Three servo motors of about 10 kg each stand behind a robot's elbow. This part closes the belt case and carries them.

Datum: the central shaft axis on the case's face, x up.

- Two motors at (−150.6, 0) and (0, 150.6), with 110 pilots 3.5 high and four M8 screws each on a 152 circle, at 45°. The case has threads behind them. Each motor must shift 3 mm either way along its line to the centre, to tension its belt. Its own flange is slotted.
- The third sits on the axis on a spacer with a 110 spigot, 2.5 high, and four M8 screws on the same size of circle. A 38 mm coupling reaches 2 mm in.
- A 30 × 47 × 9 bearing on the axis, which needs 1 mm of end float.
- The case has two 6 mm dowels on a 178 circle at 135° and 315°, and M8 threads on it at ±20°, −70° and −110°.
- A cable clip's M6 screw at (−231.6, −40).
- 300 a year.

All three motor axes and the shaft's bearing must lie true to each other, so one plate holds them, milled from 15 mm 6061-T6. Two dowels set it to the case.

It is L-shaped, following the motors, with a 26 mm longer lower end for the cable clip.

For the two belt motors the pilot openings are slots, 111 wide and 3 mm longer each way, so the pilots can slide. Their screws pass through 9 mm holes into the case, which clamps motor, plate and case together. The spacer doesn't move, so it gets a round 110 seat, 3 deep, and M8 threads in the plate.

The 47 bearing seat is 10 deep for a 9 mm bearing, which gives the 1 mm of float. Between it and the spacer's seat only a 2 mm lip remains, with a 42 hole for the shaft to pass. That is enough, as a floating bearing puts no thrust on it.

CAD program (CadQuery, mm):

```python
"""Motor plate."""

import math

import cadquery as cq


CLEARANCE = {8: 9}
PIN_PLAY = 0.03
LEAD = 0.6                          # lead-in chamfer
SMALL_PILOT, SMALL_SLIDE = 110, 3
SMALL_MOUNT = (4, 152, 45)          # count, pcd, start
BELT_CASE_R, BELT_CASE_ARM, BELT_CASE_PLATE = 96, 67, 15
BELT_CASE_SCREWS_PCD = 178
BELT_CASE_DOWEL_D = 6
BELT_CASE_DOWELS = (2, 178, 135)    # count, pcd, start
BEARING_OD, BEARING_WIDTH = 47, 9
END_PLAY = 1                        # the forearm outgrows its steel shafts by 0.4 in 40 K
BELT_CENTRES = 150.6


def polar(r, angle):
    return r * math.cos(math.radians(angle)), r * math.sin(math.radians(angle))


def bolt_circle(bolts, at=(0, 0)):
    count, pcd, start = bolts
    points = [polar(pcd / 2, start + k * 360 / count) for k in range(count)]
    return [(at[0] + x, at[1] + y) for x, y in points]


def seat(*steps):
    """A bore in steps (diameter, depth), with a lead-in at its mouth."""
    corners = [(0, 0), (steps[0][0] / 2 + LEAD, 0)]
    top = LEAD
    for d, depth in steps:
        corners += [(d / 2, -top), (d / 2, -depth)]
        top = depth
    corners.append((0, -top))
    return cq.Workplane("XZ").polyline(corners).close().revolve(360, (0, 0), (0, 1))


SIDE_MOTORS = [(-BELT_CENTRES, 0), (0, BELT_CENTRES)]  # A4 below, A5 on the far side
ELBOW_CLIP = (-BELT_CENTRES - BELT_CASE_ARM - 14, -40)
CASE_SCREWS = [polar(BELT_CASE_SCREWS_PCD / 2, turn) for turn in (-110, -70, -20, 20)]


def belt_case(height, tab=0):
    end, arm, r = BELT_CENTRES + BELT_CASE_ARM, BELT_CASE_ARM, BELT_CASE_R
    meet = math.sqrt(r**2 - arm**2)  # where the round corner meets the arms
    return (
        cq.Workplane("XY")
        .moveTo(-end - tab, -arm)
        .lineTo(-meet, -arm)
        .threePointArc(polar(r, -45), (arm, meet))
        .lineTo(arm, end)
        .lineTo(-arm, end)
        .lineTo(-arm, arm + 4)
        .lineTo(-end - tab, arm + 4)
        .close()
        .extrude(height)
        .edges("|Z except (<X or >Y)").fillet(14)
        .edges("|Z and (<X or >Y)").fillet(12)
    )


t = BELT_CASE_PLATE
bearing_seat = seat((BEARING_OD, BEARING_WIDTH + END_PLAY), (BEARING_OD - 5, t))
pilot_slot = (SMALL_PILOT + 1 + 2 * SMALL_SLIDE, SMALL_PILOT + 1)

plate = (
    belt_case(t, tab=26)
    .cut(bearing_seat.rotate((0, 0, 0), (1, 0, 0), 180))
    .cut(seat((SMALL_PILOT, 3)).translate((0, 0, t)))
    .faces(">Z").workplane(origin=(0, 0, t))
    .pushPoints(bolt_circle(BELT_CASE_DOWELS)).hole(BELT_CASE_DOWEL_D + PIN_PLAY)
    .pushPoints([SIDE_MOTORS[0]]).slot2D(*pilot_slot).cutThruAll()
    .pushPoints([SIDE_MOTORS[1]]).slot2D(*pilot_slot, 90).cutThruAll()
    .pushPoints(bolt_circle(SMALL_MOUNT)).hole(8)
)
for motor in SIDE_MOTORS:
    plate = plate.pushPoints(bolt_circle(SMALL_MOUNT, motor)).hole(CLEARANCE[8])
plate = plate.pushPoints(CASE_SCREWS).hole(CLEARANCE[8])
plate = plate.pushPoints([ELBOW_CLIP]).hole(6)

result = plate
```
